Under a cleaning robot, two UV-C boards shine on the floor. I need the piece that keeps their light from spreading sideways and passes their 15 W up into a heat sink.

Datum: centre of the heat sink's flat underside (196 × 100), 45 mm above the floor.
- Boards, 72 × 88, hang below at x ±49. Their M3 screws go up into the heat sink at x ±17.5 and ±80.5, y ±39.5.
- M4 studs of the window's spacers enter the heat sink at (±93, ±42).
- M4 button heads, 7.6 across, sit against the heat sink at (±93, ±24).
- Leads pass the centre in a 22 mm bushing.
- The window's frame, 204 × 104, ends 18.5 below the datum, and its screw heads 20.7 below.

Keep 20 mm clear of the floor. Dust and damp mopping are normal. 1,000 a year.

Light has to stop at the sides and heat has to pass at the top, so one sheet of aluminium does both. At 2 mm thick, above two boards of 72 × 88, it costs only 15 × 0.002 / (138 × 0.0127) = 0.02 K.

It is laser-cut and bent to a shallow box of 210 × 110, open below. Inside it measures 206 × 106, which leaves 1 mm round the window's frame. The four sides reach 23 mm below the datum. They hide the frame and its screw heads, and stay 22 mm above the floor.

The sides are separate flanges, so nothing needs welding. Each corner stays open by about 3.5 mm, and the light that escapes there must be measured.

The ends don't stop all direct light either. From the middle of the far board, 4 mm below the datum, it passes under the end and meets the floor 22 × (49 + 103) / (23 - 4) = 176 mm further out. That is 279 mm from the centre, and the robot's rim is at 216. Ends that reach 25 mm down, the most that the floor clearance allows, would still let it out to 248. So the designer of the window's frame is asked for a matt black grid in its opening of 164 × 88, 6 mm high, with cells at most 20 mm wide. It ends level with the sides, which stay as they are.

Direct light through the window then meets the floor at most 22 × 20 / 6 = 73 mm beyond the opening, lengthwise and across. That is √((82 + 73)² + (44 + 73)²) = 194 mm from the centre, inside the rim. The grid also takes about 40% of the light, so the same dose on the floor needs about 1.7 times as long.

The open corners still leak, and the floor reflects. So the UV must stay off near people and pets until the grid is fitted and the light at the rim, beside the wheels and close to the floor, is measured and found safe.

The board and spacer holes are plain clearance, 3.4 and 4.5 mm, because the threads are in the heat sink. Four 9 mm holes let the heat sink's own screw heads through, so that the sheet lies flat on it. These lie close to the end bends and are drilled after bending, so that they stay round.

The part in CadQuery (millimetres):

```python
"""UV shield. z = 0 is the sheet's underside; the heat sink's underside, the datum, is at z = 2."""

import cadquery as cq

SIDES = (1, -1)
SHEET = 2  # thickness of the sheet
CLEAR = {3: 3.4, 4: 4.5, 5: 5.5, 6: 6.6}  # clearance holes by thread
BUSHING_HOLE = 22
UV_SHIELD = (210, 110)
UV_SKIRT = 23
UV_HEAD_WAY = 9
HEAT_SINK = (196, 100)
SINK_WALL = 10
UV_POSTS, SINK_SCREWS = ([(s * (HEAT_SINK[0] - SINK_WALL) / 2, t * y) for s in SIDES for t in SIDES] for y in (42, 24))
UV_BOARD = (72, 88)
UV_BOARD_X = 49
BOARD_INSET = 4.5


def corners_of(width, height, centre=(0, 0)):
    return [(centre[0] + a * width / 2, centre[1] + b * height / 2) for a in SIDES for b in SIDES]


def board_holes(size, centre=(0, 0)):
    return corners_of(size[0] - 2 * BOARD_INSET, size[1] - 2 * BOARD_INSET, centre)


def flange(plane, reach, width):
    """A flange folded down from the sheet, its outer face at this reach from the middle."""
    bend, foot = reach - 2 * SHEET, SHEET - UV_SKIRT
    return (
        cq.Workplane(plane)
        .moveTo(bend - 3, 0)
        .lineTo(bend, 0)
        .tangentArcPoint((reach - SHEET, -SHEET), relative=False)
        .lineTo(reach - SHEET, foot)
        .lineTo(reach, foot)
        .lineTo(reach, -SHEET)
        .tangentArcPoint((bend, SHEET), relative=False)
        .lineTo(bend - 3, SHEET)
        .close()
        .extrude(width / 2, both=True)
    )


UV_SCREWS = [p for s in SIDES for p in board_holes(UV_BOARD, (s * UV_BOARD_X, 0))]

length, width = UV_SHIELD
end_flange = flange("XZ", length / 2, width - 4 * SHEET - 1)
side_flange = flange("YZ", width / 2, length - 4 * SHEET - 1)

shield = (
    cq.Workplane("XY")
    .box(length - 4 * SHEET, width - 4 * SHEET, SHEET, centered=(True, True, False))
    .union(end_flange)
    .union(end_flange.mirror("YZ"))
    .union(side_flange)
    .union(side_flange.mirror("XZ"))
)

shield = (
    shield.faces(">Z")
    .workplane(origin=(0, 0, SHEET))
    .pushPoints(UV_POSTS)
    .hole(CLEAR[4])
    .pushPoints(UV_SCREWS)
    .hole(CLEAR[3])
    .pushPoints(SINK_SCREWS)
    .hole(UV_HEAD_WAY)
    .pushPoints([(0, 0)])
    .hole(BUSHING_HOLE)
)

result = shield
```
